- One of two blades on a small drone's rotor that turns clockwise seen from above, up to 10,000 rpm.
- Datum: the blade's pivot axis, z = 0 on the motor's flat top. The motor is 18 mm across. The motor shaft is 5 mm away; the other blade's pivot is 10 mm away.
- Pivot: a fixed 2.4 mm post, 3.48 mm tall, under a screw head 3.6 mm wide and 1.4 high. The blade must swing freely on it and fold well past square.
- Rotor diameter: at most 138 mm, where its circle would meet its neighbour's, seen from above. The front rotors turn 15 mm higher than the rear ones.
- Lift: 0.21 N a blade in hover.
- The blade hits grass and fingers; it must survive the first and not be sharp for the second.
- Outdoors, 0 to 40 °C.
- 400,000 a year.

At 10,000 rpm the pull on the hub matters more than the lift. A blade of 1.2 g with its centre 32.5 mm from the shaft pulls with 43 N. Glass-filled nylon is stiff enough to hold its twist and tough enough for grass, and moulding repeats the shape closely, which balance needs.

The tip lies 61.4 mm from the pivot, so the rotor is 133 mm across and keeps 5 mm from its neighbour's circle. Seen from above, the blade widens to 15 mm and narrows again toward the tip. The pitch falls from about 24° near the root to 10° at the tip, because the outer part moves faster. Thickness goes from 2 mm to about 1 mm. The trailing edge is 0.5 mm over most of the length, blunt enough to fill. The leading edge is what strikes a finger. A slender nose, in proportion to the chord, would have a radius of only about 0.1 mm over most of the length, too sharp for fingers. So the nose is half an ellipse, 0.9 mm thick about 0.5 mm behind the edge and thicker at the root, and its radius is at least 0.3 mm. That costs a little drag.

The hub is 5.6 mm across. Its 2.56 mm bore and 0.16 mm of end play let the blade swing out by itself. The screw head sits in a 3.8 mm recess, below the hub's top.

CAD program (CadQuery, mm):

```python
"""Propeller blade CW."""

import math
import cadquery as cq

HUB_D, HUB_H, HUB_WAIST, HUB_SEAT, BLADE_PLAY = 5.6, 5.2, 3, 3.4, 0.08
SHOULDER_D = 2.4
BLADE_HEAD_D = 3.6
BLADE = [  # x from the pivot, y of the leading and trailing edge, their heights, thickness
    (1, 1.9, -1.9, 3.7, 2.7, 2.0),
    (5, 3.0, -3.0, 4.5, 2.1, 1.7),
    (10, 4.8, -5.2, 5.3, 0.9, 1.5),
    (17, 6.0, -7.7, 5.7, -0.3, 1.4),
    (26, 6.2, -8.8, 5.8, -0.3, 1.3),
    (36, 5.8, -8.4, 5.8, 0.6, 1.25),
    (46, 5.1, -7.0, 5.8, 1.9, 1.2),
    (55, 4.2, -5.0, 5.8, 3.5, 1.1),
    (61.5, 3.2, -3.1, 5.8, 4.7, 1.05),
]
AEROFOIL = [(0.18, 0.93), (0.32, 0.97), (0.55, 0.86), (0.76, 0.65), (0.9, 0.44), (1, 0)]  # share of the chord behind the rounded nose, share of the thickness
BLADE_CAMBER, BLADE_TIP_R, BLADE_EDGE = 0.04, 2, 0.5  # the last is the trailing edge: the thinnest land that the mould fills
BLADE_NOSE = 0.45  # half the thickness of the rounded leading edge; keeps its radius over 0.3, for fingers


def camber(row, along, rise=0.0):
    """A point (y, z) of a blade's camber line, from 0 at the leading edge to 1 at the trailing edge."""
    x, lead, trail, high, low, thick = row
    return lead + (trail - lead) * along, high + (low - high) * along + 4 * BLADE_CAMBER * (lead - trail) * along * (1 - along) + rise


def nose_point(row, back, half, degrees):
    """A point (y, z) of a blade's rounded leading edge, from 0 degrees at its front to 90 where the aerofoil takes over."""
    front, heel, turn = cq.Vector(*camber(row, 0)), cq.Vector(*camber(row, back)), math.radians(degrees)
    across = (heel - front).normalized().cross(cq.Vector(0, 0, half))
    point = heel + (front - heel) * math.cos(turn) + across * math.sin(turn)
    return point.x, point.y


def blade_section(row):
    """The closed outline of a blade at one row of the table."""
    thick = row[5]
    edge, nose = (max(least, thick - 1.1) for least in (BLADE_EDGE, BLADE_NOSE))  # blunter at the root, for strength
    back = 1.2 * nose / (row[1] - row[2])  # the rounded nose's share of the chord
    upper, lower = (
        [nose_point(row, back, way * nose, degrees) for degrees in (30, 60, 90)]
        + [camber(row, back + (1 - back) * along, way * (thick * share + edge * along**2) / 2) for along, share in AEROFOIL]
        for way in (1, -1)
    )
    return (
        cq.Workplane("YZ", origin=(row[0], 0, 0))
        .spline([*reversed(upper), camber(row, 0), *lower])
        .close()
        .val()
    )


def make_blade_ccw():
    tip, lead, trail = BLADE[-1][:3]
    outline = (
        cq.Workplane("XY", origin=(0, 0, -5))
        .polyline([(-9, -20), (tip - 20, -20), (tip - 0.1, trail + 0.4), (tip - 0.1, lead - 0.2), (tip - 20, 20), (-9, 20)])
        .close()
        .extrude(14)
        .edges("|Z")
        .fillet(BLADE_TIP_R)
    )
    hub = (
        cq.Workplane("XZ")
        .polyline([(0, BLADE_PLAY), (HUB_D / 2 - 0.05, BLADE_PLAY), (HUB_D / 2, HUB_WAIST), (HUB_D / 2 - 0.05, HUB_H), (0, HUB_H)])
        .close()
        .revolve(360, (0, 0, 0), (0, 1, 0))
    )
    shoulder_hole = cq.Workplane("XY", origin=(0, 0, -1)).circle(SHOULDER_D / 2 + BLADE_PLAY).extrude(10)
    head_hole = cq.Workplane("XY", origin=(0, 0, HUB_SEAT)).circle(BLADE_HEAD_D / 2 + 0.1).extrude(9 - HUB_SEAT)
    return (
        cq.Workplane(obj=cq.Solid.makeLoft([blade_section(row) for row in BLADE]))
        .intersect(outline)
        .union(hub)
        .cut(shoulder_hole)
        .cut(head_hole)
    )


result = make_blade_ccw().mirror("XZ")
```
